This is the gate of a 2 inch stop valve: it slides down between two leaning seats to shut off 20 bar. Heights are from the pipe axis.

The seats are 24 mm apart on that axis, each leaning 4° so that the gap widens upward. Each is a flat ring, 50 mm inside and 60 mm outside. A left-hand Tr14x3 stem hangs from above and ends at 25 mm. It turns but stays at its height, and has to lift the gate 53 mm, until a fixed stop at 93.5 mm is met and the 50 mm waterway is clear.

Fixed ribs, 6 mm wide, stand on both side walls with tips 25 mm from the stem axis. They must take the flow's push before the stem does. The gate can float 0.25 mm sideways on the stem, and the stem another 0.05 mm in its bore.

Loads are 4.6 kN from the line and 4.7 kN of stem thrust. Allow 3 mm of sinking as the faces wear. We need 20,000 a year, for water, oil and steam.

The seats set the faces: a disc 56 mm wide, tapered 4° a side, laps the waterway by about 2.5 mm. It is 3 mm taller above the axis, so it still laps at the top after sinking 3 mm.

Gunmetal CC492K, sand cast, stands up to the fluids. Both sides are dished to a 5 mm web inside 44 mm. That saves metal and leaves only rings to grind, both in one holding so that the angle stays true.

The boss tops out at 40.5 mm, so it meets the stop after exactly 53 mm. It has 16 mm of thread. After 3 mm of sinking, 12.5 mm of that is still on the stem, and 4.7 kN loads the flanks to about 19 MPa. Below that, a 15 mm cavity open at the foot clears the stem as the gate rises.

An ear on each edge has a milled way, 6.5 mm wide. Its 0.25 mm of play is less than the 0.3 mm that thread and bore allow together, so the ribs take the push first.

The part in CadQuery (millimetres):

```python
"""Wedge."""

from math import hypot, radians, tan
import cadquery as cq

SCREW_D = 14
STROKE = 53
SCREW_FLOAT = 0.25
SAND_DRAFT = 2
BLEND = 3
WEB_BLEND = 2
COLLAR_TOP = 65.5
SEAT_X = 12
SEAT_ANGLE = 4
GUIDE_W = 6
GUIDE_TIP = 25
CEILING = 28
WEDGE_D, RECESS_D, WEDGE_WEB = 56, 44, 5
WEAR = 3  # the disc is so much taller above the axis, and may sink as far
TUBE_D, CAVITY_D, NUT_L = 21, 15, 16
WEDGE_TOP = COLLAR_TOP + CEILING - STROKE  # open, the boss meets the fixed stop
EAR_W, EAR_Y, EAR_H = 16, 29.5, 22
WAY_W, WAY_FLOOR = GUIDE_W + 2 * SCREW_FLOAT, GUIDE_TIP - 1  # milled through each ear: the ribs take the flow's load before the stem can


def slope(angle):
    return tan(radians(angle))


def on_rim(point):
    """Whether a point lies on the drafted outside of the disc."""
    rise = max(abs(point.z - WEAR / 2) - WEAR / 2, 0)
    radius = WEDGE_D / 2 - abs(point.x) * slope(SAND_DRAFT)
    return abs(hypot(point.y, rise) - radius) < 0.02


def is_ear_root(edge):
    """Whether an edge is where an ear meets the disc."""
    center = edge.Center()
    return (
        0.1 < abs(center.x) < EAR_W / 2 + 0.1
        and abs(center.y) > RECESS_D / 2
        and on_rim(edge.startPoint())
        and on_rim(edge.endPoint())
    )


def wedge_blank():
    """The wedge casting."""
    half = SEAT_X + 4
    # Dished disc
    disc = (
        cq.Workplane("YZ", origin=(0, 0, WEAR / 2))
        .slot2D(WEAR + WEDGE_D, WEDGE_D, 90)
        .extrude(half, taper=SAND_DRAFT)
        .mirror("YZ", union=True)
    )
    dish = (
        cq.Workplane("XZ")
        .polyline([(WEDGE_WEB / 2, 0), (half, 0), (half, RECESS_D / 2), (WEDGE_WEB / 2, RECESS_D / 2 - 2)])
        .close()
        .revolve(360, (0, 0, 0), (1, 0, 0))
        .faces("<X")
        .edges()
        .fillet(BLEND)
    )
    blank = disc.cut(dish).cut(dish.mirror("YZ"))
    # Tube round the stem
    foot = -RECESS_D / 2 - 1
    tube = cq.Workplane("XY", origin=(0, 0, foot)).circle(TUBE_D / 2).extrude(WEDGE_TOP - foot)
    blank = (
        blank.union(tube)
        .faces("%CYLINDER")
        .edges()
        # all but the top rim and the seam of the tube
        .filter(lambda e: e.Center().z < WEDGE_TOP - 0.01 and e.Center().x < TUBE_D / 2 - 0.001)
        .fillet(WEB_BLEND)
    )
    # Ears
    ear = (
        cq.Workplane("YZ", origin=(0, (RECESS_D / 2 + EAR_Y) / 2, WEAR / 2))
        .placeSketch(cq.Sketch().rect(EAR_Y - RECESS_D / 2, EAR_H).vertices().fillet(BLEND))
        .extrude(EAR_W / 2, taper=SAND_DRAFT)
        .mirror("YZ", union=True)
    )
    blank = blank.union(ear).union(ear.mirror("XZ")).edges().filter(is_ear_root).fillet(1)
    # Tapered faces
    seat = cq.Plane(origin=(SEAT_X, 0, 0), xDir=(0, 1, 0), normal=(1, 0, -slope(SEAT_ANGLE)))
    facing = cq.Workplane(seat).circle(WEDGE_D).extrude(WEDGE_D)
    return blank.cut(facing).cut(facing.rotate((0, 0, 0), (0, 0, 1), 180))


nut_foot, point = WEDGE_TOP - NUT_L, (CAVITY_D - SCREW_D) / 2 * slope(20)
# Cavity for the stem, tapped boss and guide ways
cavity = (
    cq.Workplane("XZ")
    .polyline([(0, -WEDGE_D), (CAVITY_D / 2, -WEDGE_D), (CAVITY_D / 2, nut_foot - point), (SCREW_D / 2, nut_foot),
               (SCREW_D / 2, WEDGE_TOP), (0, WEDGE_TOP)])
    .close()
    .revolve(360, (0, 0, 0), (0, 1, 0))
)
ways = (
    cq.Workplane("XY")
    .pushPoints([(0, -EAR_Y), (0, EAR_Y)])
    .box(WAY_W, 2 * (EAR_Y - WAY_FLOOR), WEDGE_D)
)

result = wedge_blank().cut(cavity).cut(ways)
```
